In a robot vacuum, this piece takes a belt's drive to the main brush at 1,200 rpm and up to 0.16 N m. Distances run along its axis from the belt-side face of its 10 x 15 x 4 ball bearing. The plate that holds the bearing reaches from this face to 2.2 mm on the belt side, with a 12.8 mm hole for the piece. On the belt side, a 90 mm belt of 2 mm pitch, 6 wide, runs from 5.6 to 11.6 mm, round a 12-tooth wheel 29.05 mm away. A cover's face lies at 12.4, and its greased stub, 4.95 mm tapering to 4.8, reaches in to 5. On the other side, 6 mm away, is the brush's square socket: 7.1 mm, 6.5 deep, closing by 7 degrees a side. The brush is tilted out by hand for cleaning. Yearly quantity: 60,000.

Belt length and span call for 20 teeth. Pulley, journal and driving square are one moulding, so no joint carries the torque. Acetal slides well on the greased stub.

The belt pulls with 25 N (0.16 / 0.00637), beyond the bearing. A bore of 5.15 mm therefore runs on the cover's stub and supports the outer end. The bearing seat is 10.08 mm, a press fit with a tapered lead-in. A flange guides the belt on the inner side only: the belt is pushed on from the open end, and the cover keeps it there.

The last 6 mm of the 7 mm square taper by 7 degrees a side, like the socket. The flats bear over their length, and the brush comes free as soon as it tilts. Torsion at the socket's mouth is only about 2 MPa (160 / 71 mm3), so a stepped core from the belt end can thin the middle; the square's tip stays closed.

CAD program (FreeCAD, mm):

```python
"""Roller pulley. Its axis is z, with the belt end up; the bearing's belt-side face is at z = 1."""

import math
import FreeCAD as App
import Part
from FreeCAD import Vector

DRAFT = 1.0
ROLLER_HALF = 76
PLUG_T = 1
SQUARE, SQUARE_TAPER, DRIVE_TIP = 7, 7, 11  # the driving square and its socket have one taper, so that their flats bear
DRIVE_Y = -82
PULLEY_TEETH = (20, 12)
PULLEY_Z = (6.3, 13.2)


def disc(d, z0, z1, draft=DRAFT):
    """A disc of diameter d at z0, extruded to z1 and narrowing by the draft on its way."""
    h = abs(z1 - z0)
    r = d / 2
    tip = r - h * math.tan(math.radians(draft))
    return Part.makeCone(r, tip, h, Vector(0, 0, z0), Vector(0, 0, 1 if z1 > z0 else -1))


def pulley_r(count):
    return count / math.pi - 0.254  # GT2 outside radius


def pulley_teeth(count, z0, z1):
    r = pulley_r(count)
    blank = Part.makeCylinder(r, z1 - z0, Vector(0, 0, z0))
    groove = Part.makeCylinder(0.56, z1 - z0, Vector(r - 0.2, 0, z0))
    grooves = [groove.rotated(Vector(0, 0, 0), Vector(0, 0, 1), i * 360 / count) for i in range(count)]
    return blank.cut(grooves)


def square(across_flats, z):
    a = across_flats / 2
    return Part.makePolygon([
        Vector(-a, -a, z), Vector(a, -a, z), Vector(a, a, z), Vector(-a, a, z), Vector(-a, -a, z),
    ])


mouth = DRIVE_Y + ROLLER_HALF + PLUG_T
tip = SQUARE - 2 * (mouth + DRIVE_TIP) * math.tan(math.radians(SQUARE_TAPER))

body = pulley_teeth(PULLEY_TEETH[0], *PULLEY_Z).multiFuse([
    Part.makeCylinder(14.2 / 2, PULLEY_Z[0] - 5.2, Vector(0, 0, 5.2)),
    disc(11.2, 5.2, 1),
    Part.makeCylinder(5.04, 2.9, Vector(0, 0, -1.9)),
    Part.makeCone(4.99, 5.04, 1.1, Vector(0, 0, -3)),
    Part.makeBox(SQUARE, SQUARE, -3 - mouth, Vector(-SQUARE / 2, -SQUARE / 2, mouth)),
    Part.makeLoft([square(tip, -DRIVE_TIP), square(SQUARE, mouth)], True, True),
]).removeSplitter()

body = body.cut(disc(5.15, PULLEY_Z[1], -1.5, 0.55))
body = body.cut(disc(2.8, -1.4, -8))

result = body.removeSplitter()
Part.show(result)
```
